In a wheel gearbox, the depth of a bevel pinion is set by what lies between the flange of its bearing cartridge and the housing's seat, a gap of 0.5 mm nominally and 0.2 to 1.2 mm over all castings. The flange is 76 mm across in a 78 mm recess, the cartridge's body below it is 55 mm, and four M5 screws on a 66 mm circle pass through from above, while the pinion presses down with up to 2.7 kN. One is fitted in each of 500 gearboxes a year, in oil.

A narrow ring inside the screws would be the simplest filler, but the flange would then hang free under its screw heads and bend. This one covers the whole flange: 76 mm outside, with four 5.5 mm holes for the screws. The 55.5 mm bore clears the cartridge's body, which centres in the housing and not in the shim.

It is laser-cut from DC01 shim steel and brushed, so that no burr adds to the thickness. The nominal piece is 0.5 mm thick. The other grades, from 0.2 to 1.2 mm, have the same outline and need no tool of their own.

The model, in OpenSCAD:

```openscad
// Shaft shim.

$fn = 96;

CLEAR_M5 = 5.5;

SHIM = 0.5;
CARTRIDGE_D = 55;
CARTRIDGE_FLANGE = 76;
CARTRIDGE_HOLE_R = 33;
CARTRIDGE_HOLES = [45 : 90 : 315];  // M5
SHIM_BORE = CARTRIDGE_D + 0.5;

linear_extrude(SHIM)
    difference() {
        circle(d = CARTRIDGE_FLANGE, $fn = 180);
        circle(d = SHIM_BORE, $fn = 180);
        for (angle = CARTRIDGE_HOLES)
            rotate(angle)
                translate([CARTRIDGE_HOLE_R, 0])
                    circle(d = CLEAR_M5);
    }
```
